- Front end of a servo motor: bolts it to the machine and carries the output bearing and shaft seal. Datum: mounting face z = 0, shaft axis, z rearward.
- Machine: 89 mm square flange, 80 mm spigot 3 high, four 7 mm holes on a 100 circle at 45°. M6 cap screws with 11 mm washers go in from behind.
- Seal: 30 outside, z = 1 to 8.
- Bearing: 42 outside, z = 12 to 24, floating. A wave spring fills the 2 mm before it; a 42 × 1.5 O-ring grips it at z = 18.
- Stator housing: meets at z = 49.5 with a spigot 5 long, turned to 83.91 and swollen to 83.98 by the shrink fit on its stack, and an 80 × 1.5 O-ring on its end. Four M4 screws at (±39.3, ±22.8) enter 14.5; a 4 mm dowel at (22.5, 39.1) enters 8.
- End winding: out to radius 37.6, forward to z = 36.
- Loads: 484 N radial at the bearing, 15 Nm torque.
- Sealed to IP65; 10,000 a year.

The shield has to hold a bearing true to two spigots and still leave room for four mounting screws. At 10,000 a year it is die-cast in A380, with 0.5 mm of stock on the turned faces. The die parts at the back of the 8 mm flange.

Behind the flange the body is a cross. Its recessed corners lie about 44 mm from the axis, so the cutter for the 11.4 mm spot faces at 50 mm only grazes them. The lobes take the M4 threads, 15.5 mm deep.

The bearing sits in a boss 52 mm across, tied to the outer wall by eight ribs. Its seat and the 84 mm recess both open to the rear, so one clamping can cut them in line. A groove in the seat holds the O-ring.

Thick metal would cast porous. A hollow round the seal leaves a 3.5 mm wall, and eight pins core the corners of the cross from the front. The four in the lobes stop 1.5 mm short of the tapped holes' drill points.

The model, in CadQuery:

```python
"""Front shield."""

from math import cos, radians, sin, sqrt, tan

import cadquery as cq

FLANGE, FLANGE_T, FLANGE_CORNER_D, FLANGE_EDGE = 89, 8, 120, 2.5
MOUNT_PCD, MOUNT_HOLE = 100, 7
SPIGOT_D, SPIGOT_H = 80, 3
FRONT_L = 49.5
MIDDLE_CROSS = (44, 28.5, 8, 26.6, 28.6, 1.5, 44)
RECESS_R = 1.2
GROOVES, GROOVE_W = (19.2, 22.2), 2.3
SEAM = 0.4  # bevel along the joints
DRAFT = 0.6
CORE_DRAFT = 1.2
STOCK = 0.5
FILLET = 1.5
LEAD_IN, BREAK = 0.5, 0.3  # chamfers
ROOM_R = 39
RIBS, RIB_T = 8, 3
REGISTER_D = 84
FRONT_REGISTER_L = 5
RECESS_PLAY = 0.1
TIE_X = 39.3
TIE_Y = 22.8
DOWEL_X = 22.5
DOWEL_Y = 39.1
DOWEL_D = 4
DOWEL_L = 16
FACE_GROOVE_W = 2
FACE_GROOVE_DEPTH = 1.15
FRONT_RECESS = FRONT_REGISTER_L + RECESS_PLAY
DOWEL_DEPTH = DOWEL_L / 2 + 1
DOWEL_DRILL, DOWEL_DRILLED = DOWEL_D - 0.2, DOWEL_DEPTH + 0.6
FRONT_BEARING = (20, 42, 12)
SEAL = (18, 30, 7)
FRONT_BEARING_AT = 12
SEAL_AT = 1  # the seal and its boss lie behind the shaft's shoulder, on which a hub seats
SEAT_GROOVE_W = 2
SEAT_GROOVE_D = 44.5
WAVE_H = 2
SLIP = 0.02
SEAL_END = SEAL_AT + SEAL[2]
SEAT_RING_AT = FRONT_BEARING_AT + FRONT_BEARING[2] / 2


def slope(degrees):
    return tan(radians(degrees))


def polar(r, degrees):
    return r * cos(radians(degrees)), r * sin(radians(degrees))


def four(x, y):
    return [(x, y), (-x, y), (-x, -y), (x, -y)]


def outline(corners):
    """A flat closed wire through corners (x, y) or (x, y, radius)."""
    face = cq.Face.makeFromWires(cq.Wire.makePolygon([cq.Vector(c[0], c[1], 0) for c in corners], close=True))
    for radius in sorted({c[2] for c in corners if len(c) > 2}):
        spots = [cq.Vector(c[0], c[1], 0) for c in corners if c[2:] == (radius,)]
        face = face.fillet2D(radius, [v for v in face.Vertices() if any((v.Center() - s).Length < 1e-4 for s in spots)])
    return face.outerWire()


def turned(corners):
    """A round piece, half of whose section has corners (r, z) or (r, z, radius)."""
    half = cq.Face.makeFromWires(outline(corners).moved(cq.Location(cq.Plane.named("XZ"))))
    return cq.Workplane(obj=cq.Solid.revolve(half, 360.0, cq.Vector(0, 0, 0), cq.Vector(0, 0, 1)))


def loft(wires):
    return cq.Workplane(obj=cq.Solid.makeLoft(wires))


def drafted(wire, height, draft):
    """A prism that narrows by the draft on its way from the wire."""
    end = wire.offset2D(-abs(height) * slope(draft), "intersection")[0]
    return loft([wire, end.moved(cq.Location(cq.Vector(0, 0, height)))])


def cross_corners(sizes, grooved=False):
    """The body's section."""
    half, lobe_w, lobe_r, tip, root, band_r, recess = sizes
    reach = recess * sqrt(2)
    quarter = [(half, lobe_w, lobe_r), (reach - lobe_w, lobe_w, RECESS_R),
               (root, reach - root, RECESS_R), (tip, half, band_r)]
    for x in GROOVES[::-1] if grooved else ():
        quarter += [(x + GROOVE_W / 2, half, 0.3), (x, half - GROOVE_W / 2, 0.9), (x - GROOVE_W / 2, half, 0.3)]
    upper = quarter + [(-x, y, r) for x, y, r in quarter[::-1]]
    return upper + [(-x, -y, r) for x, y, r in upper]


def cross(sizes, z=0, grooved=False):
    return outline(cross_corners(sizes, grooved)).moved(cq.Location(cq.Vector(0, 0, z)))


def shrunk(sizes, by):
    """The sizes of a cross that lies inside another."""
    return [size - by * (k != 5) for k, size in enumerate(sizes)]


def recess(z, into, length):
    """Section of a shield's seat for the stator housing's spigot, with the O-ring groove in its floor."""
    r, floor, groove = REGISTER_D / 2, z + into * (length + RECESS_PLAY), z + into * (length + FACE_GROOVE_DEPTH)
    return [(0, z), (r + BREAK, z), (r, z + into * BREAK), (r, groove), (r - FACE_GROOVE_W, groove), (r - FACE_GROOVE_W, floor), (0, floor)]


def tapped(size, depth):
    """The room of a blind tapped hole from z = 0 toward +z, with its core hole and drill point."""
    core, drilled = CORE_DRILL[size] / 2, depth + 2 * THREAD_PITCH[size]
    return turned([(0, 0), (size / 2, 0), (size / 2, depth), (core, depth), (core, drilled),
                   (0, drilled + core * slope(20))])


def dowel_hole():
    """From z = 0 toward +z: drilled, then reamed for a press fit."""
    reamed, drilled = (DOWEL_D - SLIP) / 2, DOWEL_DRILL / 2
    return turned([(0, 0), (reamed, 0), (reamed, DOWEL_DEPTH), (drilled, DOWEL_DEPTH), (drilled, DOWEL_DRILLED),
                   (0, DOWEL_DRILLED + drilled * slope(20))])


def core_pins(spots, d, start, end, draft=CORE_DRAFT):
    """Tapered pins of a die, d across at the height start."""
    length = abs(end - start)
    pin = cq.Solid.makeCone(d / 2, d / 2 - length * slope(draft), length,
                            cq.Vector(0, 0, start), cq.Vector(0, 0, 1 if end > start else -1))
    return cq.Workplane("XY").pushPoints(spots).eachpoint(lambda spot: pin.moved(spot))


CORE_DRILL, THREAD_PITCH = {3: 2.5, 4: 3.3, 5: 4.2}, {3: 0.5, 4: 0.7, 5: 0.8}
TIE_SPOTS = four(TIE_X, TIE_Y)
DOWEL_SPOT = (DOWEL_X, DOWEL_Y)
MOUNT_SPOTS = [polar(MOUNT_PCD / 2, a) for a in range(45, 360, 90)]
TIE_TAP = 15.5
FRONT_BOSS_R, FRONT_BOSS_END, FRONT_WALL = 26, 25.5, 3.5
FRONT_HOLLOW = (18.5, 37, 2.5)  # radii and floor of the hollow round the seal
POCKET_SPOTS, POCKET_D, POCKET_DEPTH = four(38.5, 21.3) + four(21.8, 38.3), 6.2, 30.5  # core out the corners from the flange
FRONT_CORE_D, FRONT_CORE_L = 3, 11.5  # and from the joint face
SPOT_D, SPOT_DEPTH, ROOT_R = 11.4, 0.3, 1.3  # spot faces for M6 cap screws with washers ISO 7092; fillet of the body on the flange
FRONT_SEAT_AT = FRONT_BEARING_AT - WAVE_H


def front_shield_casting():
    """As it leaves the die, which parts at the back of the flange."""
    inner, outer, floor = FRONT_HOLLOW
    seat, seal, back = FRONT_BEARING[1] / 2 - STOCK, SEAL[1] / 2 - STOCK, floor + FRONT_WALL
    top, edge, ledge = FRONT_L + STOCK, FRONT_L - SEAM, FRONT_L - FRONT_RECESS + STOCK
    half, lobe_w, lobe_r, tip, root, band_r, corner = shrunk(MIDDLE_CROSS, (FLANGE_T - edge) * slope(DRAFT))
    flange = (
        cq.Sketch()
        .rect(FLANGE, FLANGE)
        .circle(FLANGE_CORNER_D / 2, mode="i")
        .vertices()
        .fillet(FLANGE_EDGE)
        .reset()
        .faces()
        .val()
        .outerWire()
        .moved(cq.Location(cq.Vector(0, 0, FLANGE_T)))
    )
    casting = drafted(flange, -FLANGE_T - STOCK, DRAFT)
    casting = casting.union(drafted(cross(MIDDLE_CROSS, edge, grooved=True), FLANGE_T - edge, -DRAFT))
    casting = casting.union(loft([cross(MIDDLE_CROSS, edge, grooved=True),
                                  cross(shrunk(MIDDLE_CROSS, SEAM + STOCK), top, grooved=True)]))
    # the fillet in the recessed corners, where the body meets the flange
    casting = casting.union(loft([
        cross((half - 1, lobe_w + out, lobe_r - 1.4, tip + out, root + out, band_r, corner + out), FLANGE_T + up)
        for out, up in ((ROOT_R, 0), (0.3 * ROOT_R, 0.3 * ROOT_R), (-0.15, ROOT_R))]))
    casting = casting.union(cq.Workplane(obj=cq.Solid.makeCone(
        SPIGOT_D / 2 + STOCK, SPIGOT_D / 2 + STOCK + 0.1, SPIGOT_H, cq.Vector(0, 0, -SPIGOT_H - STOCK))))
    casting = casting.cut(turned([(0, -SPIGOT_H - STOCK), (outer + 0.4, -SPIGOT_H - STOCK), (outer, floor, FILLET),
                                  (inner + 0.3, floor, FILLET), (inner, SEAL_AT - STOCK), (0, SEAL_AT - STOCK)]))
    # the room for the end winding, round the bearing boss; the seats of seal, bearing and spigot are cored
    casting = casting.cut(turned([(0, SEAL_AT - STOCK), (seal, SEAL_AT - STOCK), (seal - 0.3, SEAL_END - STOCK), (SEAL[0] / 2 + 2, SEAL_END - STOCK),
                                  (SEAL[0] / 2 + 2.2, FRONT_SEAT_AT + STOCK), (seat - 0.35, FRONT_SEAT_AT + STOCK),
                                  (seat + 0.1, FRONT_BOSS_END), (FRONT_BOSS_R, FRONT_BOSS_END, 1), (FRONT_BOSS_R + 0.7, back, FILLET),
                                  (ROOM_R - (ledge - back) * slope(CORE_DRAFT), back, 1), (ROOM_R, ledge),
                                  (REGISTER_D / 2 - STOCK - 0.2, ledge), (REGISTER_D / 2 - STOCK, top), (0, top)]))
    ribs = (
        cq.Workplane("XY", origin=(0, 0, back))
        .polarArray((FRONT_BOSS_R + ROOM_R) / 2, 0, 360, RIBS)
        .rect(ROOM_R - FRONT_BOSS_R + 3, RIB_T + 0.6)
        .extrude(FRONT_BOSS_END - back - 2, taper=2.5)
    )
    return (
        casting.union(ribs)
        .cut(core_pins(POCKET_SPOTS, POCKET_D, -STOCK, POCKET_DEPTH))
        .cut(core_pins(MOUNT_SPOTS, MOUNT_HOLE - STOCK, -STOCK, FLANGE_T, 2))
        .cut(core_pins(TIE_SPOTS + four(*DOWEL_SPOT), FRONT_CORE_D, top, FRONT_L - FRONT_CORE_L))
    )


seat, seal = (FRONT_BEARING[1] + SLIP) / 2, SEAL[1] / 2
shield = front_shield_casting()
# mounting face and spigot
shield = shield.cut(turned([(0, -SPIGOT_H - 1), (FLANGE, -SPIGOT_H - 1), (FLANGE, 0), (SPIGOT_D / 2, 0), (SPIGOT_D / 2, LEAD_IN - SPIGOT_H),
                            (SPIGOT_D / 2 - LEAD_IN, -SPIGOT_H), (0, -SPIGOT_H)]))
# face of the seal's boss, seats of seal and bearing, and the groove for the O-ring round the bearing
shield = shield.cut(turned([(0, 0), (FRONT_HOLLOW[0] + 1, 0), (FRONT_HOLLOW[0] + 1, SEAL_AT), (seal + LEAD_IN, SEAL_AT), (seal, SEAL_AT + LEAD_IN),
                            (seal, SEAL_END), (0, SEAL_END)]))
shield = shield.cut(
    cq.Workplane("XY", origin=(0, 0, SEAT_RING_AT - SEAT_GROOVE_W / 2))
    .circle(SEAT_GROOVE_D / 2)
    .circle(SEAL[1] / 2)
    .extrude(SEAT_GROOVE_W)
)
shield = shield.cut(turned([(0, FRONT_SEAT_AT), (seat, FRONT_SEAT_AT), (seat, FRONT_BOSS_END - LEAD_IN),
                            (seat + LEAD_IN, FRONT_BOSS_END), (0, FRONT_BOSS_END)]))
# joint face
shield = shield.cut(cq.Workplane("XY", origin=(0, 0, FRONT_L)).rect(2 * FLANGE, 2 * FLANGE).extrude(4 * STOCK))
shield = shield.cut(turned(recess(FRONT_L, -1, FRONT_REGISTER_L)))
tie_hole = tapped(4, TIE_TAP).rotate((0, 0, 0), (1, 0, 0), 180)
for x, y in TIE_SPOTS:
    shield = shield.cut(tie_hole.translate((x, y, FRONT_L)))
shield = shield.cut(dowel_hole().rotate((0, 0, 0), (1, 0, 0), 180).translate((*DOWEL_SPOT, FRONT_L)))
# on its way down, the cutter of the spot faces eases the corner's wall
shield = (
    shield.copyWorkplane(cq.Workplane("XY", origin=(0, 0, FRONT_L)))
    .pushPoints(MOUNT_SPOTS)
    .cboreHole(MOUNT_HOLE, SPOT_D, FRONT_L - FLANGE_T + SPOT_DEPTH)
)

result = shield
```
